- Covers the motor that sticks out behind a walking robot's ankle, where the other foot can strike it.
- Datum: the motor's axis and the rear face of its end cap.
- Motor housing: 88 mm in diameter, in front of that face.
- End cap: four M3 threads on an 80 mm circle; seen from behind, the right-hand one lies 22.5° below the horizontal, and the others every 90° from there. A hollow stub, 40 mm in diameter, stands 8 mm out behind.
- Two leads come out rearward: the motor's, 7 mm thick, 30 mm below the axis, and the angle sensor's, on the axis. The sensor's plug, 10 × 5 mm, must pass. Both leads flex, and get rubber bushes.
- The sensor inside the stub must be reachable with hand tools.
- No working load, only knocks.
- Two a year.

Knocks come from the side as well as from behind, so this is a cup rather than a lid. Its skirt reaches 31.5 mm forward over the motor housing, with 0.3 mm of play all round and at least 2.2 mm of wall.

The floor is 4 mm thick and lies 11 mm behind the end cap, 3 mm clear of the stub. Four M3 screws in deep counterbores hold the guard. When they are out, it slides off and uncovers the sensor.

Two holes in the floor take the bushes: 11 mm for the motor's lead, and 14 mm on the axis so that the sensor's plug passes.

Outside it is 93 mm wide, round below and square on top, with a 1.5 mm chamfer round the rear. With that outline it is milled from a block, in aluminium 6061-T6; two a year pay for no mould.

The part in CadQuery (millimetres):

```python
"""Ankle motor guard. Square on top and round below; it covers the ankle's roll motor.

z runs forward along the motor's axis, and the end cap's rear face lies at z = -89.5; +y points down.
"""

import cadquery as cq

CLEARANCE = 3.4  # M3
COUNTERBORE = 6.1
GEAR_L = 40  # to the circular spline's seat
CASE_D = 88
END = 89.5
CAP_PCD = 80
LID_H, COVER_T = 15, 4  # over the end cap; the floor of lid and guard
COVER_ROOM = 71
LEAD_R = 30
LID_BUSH, PLUG_BUSH = 11, 14  # holes of the rubber bushes
COVER_GRIP = 5.5  # screws into the end cap, which has screws of its own

half, low, gap = CASE_D / 2 + 2.5, -END - LID_H, CASE_D + 0.6
floor = cq.Workplane("XY", origin=(0, 0, low))

# Outside
part = (
    floor.moveTo(half, 0)
    .threePointArc((0, half), (-half, 0))
    .lineTo(-half, -half)
    .lineTo(half, -half)
    .close()
    .extrude(-GEAR_L - 18 - low)
    .edges("|Z").edges("<Y").fillet(5)
    .faces("<Z").edges().chamfer(1.5)
)

# Room for the motor, and for the leads behind its end cap
part = part.cut(cq.Workplane("XY", origin=(0, 0, -END)).circle(gap / 2).extrude(END))
part = part.cut(
    cq.Workplane("XY", origin=(0, 0, low + COVER_T)).circle((COVER_ROOM + 2) / 2).extrude(LID_H - COVER_T)
)

# Its four screws, with their counterbores
screws = floor.polarArray(CAP_PCD / 2, 22.5, 360, 4)
part = part.cut(screws.circle(CLEARANCE / 2).extrude(LID_H + 0.2))
part = part.cut(screws.circle(COUNTERBORE / 2).extrude(LID_H - COVER_GRIP))

# The ways out for the leads
part = part.cut(floor.center(0, LEAD_R).circle(LID_BUSH / 2).extrude(COVER_T + 1))
part = part.cut(floor.circle(PLUG_BUSH / 2).extrude(COVER_T + 1))

result = part
```
